This is the upper half of a drone's slide-in battery pack, and it must lock the pack in the body. Datum: the pack's front face and the seam with the lower half; x runs aft.

The lower half is 37.4 mm wide and 75.9 mm long, narrowing to 20 mm over the last 4 mm, with 1.1 mm walls and a locating step 0.6 mm high on its rim. At its tail a rib, 11.8 mm wide, rises 2.2 mm above the seam; it closes the lid's end under the latch and stops the latch's travel. The cell's top lies 2.4 mm above the seam, back to x 70. In front, a power socket (12 mm wide, to 2.3 mm above the seam) and a USB socket (11.7 mm right of the middle, to 1 mm) need openings. A charge light sits at x 8.3, 9.3 mm right of the middle. The charger needs air.

The body's deck passes 6.8 mm above the seam. It has a window 8 mm wide, from x 61.3 to 65.15. The pack's last 7 mm stick out, for finger and thumb. The thumb should free it with 15 N at most. Yearly need: 100,000.

The latch is part of the lid, so it needs no spring and no extra assembly. The lid is moulded in ABS, 6.5 mm high with 1.1 mm walls, and is welded to the lower half over a rebate that takes its step.

Two slots free a tongue, 10 mm wide, 2 mm thick and 22 mm long, which ends under the thumb. Its barb stands 1.1 mm high and reaches 0.8 mm into the deck's window. The front is sloped, so the pack clicks in by itself; the rear is upright and holds.

If the root were rigid, dropping the barb by 0.8 mm would take about 12 N at the thumb, and 12 × 20 / 6.7 = 36 MPa, close to what ABS bears. The lid is 2 mm thick for another 12 mm ahead and gives as well, which should bring the push down to about 5 N. The tongue's end then drops about 2 mm, and the lower half's rib stops it at 2.3 mm. That is to be tested.

Five slots of 6 × 1.2 mm over the charger let air through, and a 1.6 mm hole shows the charge light.

The part in CadQuery (millimetres):

```python
"""Battery lid, placed as in the drone: the pack's front face lies at x = -9.9, the seam at z = 24, and +y is the right side."""

from math import radians, tan
import cadquery as cq

DRAFT = 1.0
PACK_X, PACK_HALF, PACK_Z, PACK_WALL = (-9.9, 61.8), 18.7, (13.3, 24, 30.5), 1.1
PACK_TAIL, GRIP_RIBS = (66, 10), (61, 63, 65)  # the end that finger and thumb hold
PACK_BOARD_AT = (-1.3, 20.7)
PACK_BOARD = (14.6, 33, 1)
CHARGE_LIGHT = (-1.6, 9.3)
WELD_STEP = 0.6
WELD_PLAY = 0.1
PACK_VENTS = (-2, 6, 1.2, 3, 5)  # x, length, width, pitch, count
TONGUE_X, TONGUE_W, TONGUE_T, TONGUE_ROOT = (44, 66.3), 10, 2, 12  # the lid is as thick for that far ahead; 5 N free the latch
BARB_X = (52, 55)
BARB_H = 1.1
BLADE_PLUG = (5.6, 12, 4.6)
USB_AT = 11.7  # micro-USB B socket

PACK = [
    (PACK_X[0], -PACK_HALF),
    (PACK_X[1], -PACK_HALF),
    (PACK_TAIL[0], -PACK_TAIL[1]),
    PACK_TAIL,
    (PACK_X[1], PACK_HALF),
    (PACK_X[0], PACK_HALF),
]
PACK_R = 2  # corner radius
TONGUE_Z = PACK_Z[2] - TONGUE_T


def drafted(height, inset=0.0):
    """The pack's outline, moved in by inset, that has its size at the seam and narrows upward."""
    lean = height * tan(radians(DRAFT))
    core = cq.Wire.makePolygon(PACK, close=True).offset2D(-PACK_R)[0]
    base = core.offset2D(PACK_R - inset)[0]
    end = core.offset2D(PACK_R - inset - lean)[0].translate(cq.Vector(0, 0, height))
    return cq.Workplane(obj=cq.Solid.makeLoft([base, end], True)).translate((0, 0, PACK_Z[1]))


def pack_half(depth=0.0):
    return drafted(PACK_Z[2] - PACK_Z[1] - depth, depth).faces(">Z").edges().fillet(1.4 - depth)


def ridge(points, width):
    """A profile in x and z, extruded to both sides of the middle."""
    return cq.Workplane("XZ").polyline(points).close().extrude(width / 2, both=True)


top, low = PACK_Z[2], PACK_Z[2] - PACK_WALL

thick = ridge(
    [
        (TONGUE_X[0] - TONGUE_ROOT - 3, low + 0.1),
        (TONGUE_X[0] - TONGUE_ROOT, TONGUE_Z),
        (70, TONGUE_Z),
        (70, low + 0.1),
    ],
    60,
)
lid = pack_half().cut(pack_half(PACK_WALL).cut(thick))

# Mouths of the blade socket and of the micro-USB B socket, in the front wall
board_top = PACK_BOARD_AT[1] + PACK_BOARD[2]
front = cq.Workplane("YZ", origin=(PACK_X[0] - 1, 0, 0))
blade_mouth = front.center(0, PACK_Z[1]).rect(BLADE_PLUG[1] + 0.4, BLADE_PLUG[2] + 0.1).extrude(2.5)
usb_mouth = (
    cq.Workplane("YZ", origin=(PACK_X[0] - 1, 0, 0))
    .center(USB_AT, board_top + 1.45)
    .rect(8.6, 3.7)
    .extrude(2.5)
    .edges("|X")
    .fillet(0.6)
)
lid = lid.cut(blade_mouth).cut(usb_mouth)

# The slots that free the latch's tongue, and the room under its end
slot_length = TONGUE_X[1] + 1 - TONGUE_X[0]
slots = (
    cq.Workplane("XY", origin=(TONGUE_X[0] + slot_length / 2, 0, TONGUE_Z - 2))
    .pushPoints([(0, TONGUE_W / 2 + 0.5), (0, -TONGUE_W / 2 - 0.5)])
    .rect(slot_length, 1)
    .extrude(TONGUE_T + 3)
)
room_x = (PACK_TAIL[0] - 3, TONGUE_X[1] + 2)
room = (
    cq.Workplane("XY", origin=(sum(room_x) / 2, 0, PACK_Z[1] - 1))
    .rect(room_x[1] - room_x[0], TONGUE_W + 2.3)
    .extrude(TONGUE_Z - PACK_Z[1] + 1, taper=DRAFT)
)
lid = lid.cut(slots).cut(room)

# Slots in the lid's top, which cool the charger and let a failing cell's gas out
x, long, wide, pitch, count = PACK_VENTS
vents = (
    cq.Workplane("XY", origin=(x, 0, low))
    .rarray(1, pitch, 1, count)
    .rect(long, wide)
    .extrude(PACK_WALL)
    .edges("|Z")
    .fillet(0.5)
)
light = cq.Workplane("XY", origin=(*CHARGE_LIGHT, low)).circle(0.8).extrude(PACK_WALL)
lid = lid.cut(vents).cut(light)

lid = lid.cut(drafted(WELD_STEP + WELD_PLAY, PACK_WALL / 2))  # rebate for the lower half's step

# the latch: a tongue with a barb, and ridges for the thumb
tongue_end = (PACK_TAIL[0] - 4, TONGUE_X[1])
lid = lid.union(
    cq.Workplane("XY", origin=(sum(tongue_end) / 2, 0, TONGUE_Z))
    .rect(tongue_end[1] - tongue_end[0], TONGUE_W)
    .extrude(TONGUE_T)
)
lid = lid.union(
    ridge(
        [(BARB_X[0], top), (BARB_X[1] - 0.5, top + BARB_H), (BARB_X[1], top + BARB_H), (BARB_X[1], top)],
        TONGUE_W - 2.8,
    )
)
for x in GRIP_RIBS[1:]:
    lid = lid.union(ridge([(x, top), (x + 0.1, top + 0.8), (x + 1.1, top + 0.8), (x + 1.3, top)], TONGUE_W))

result = lid
```
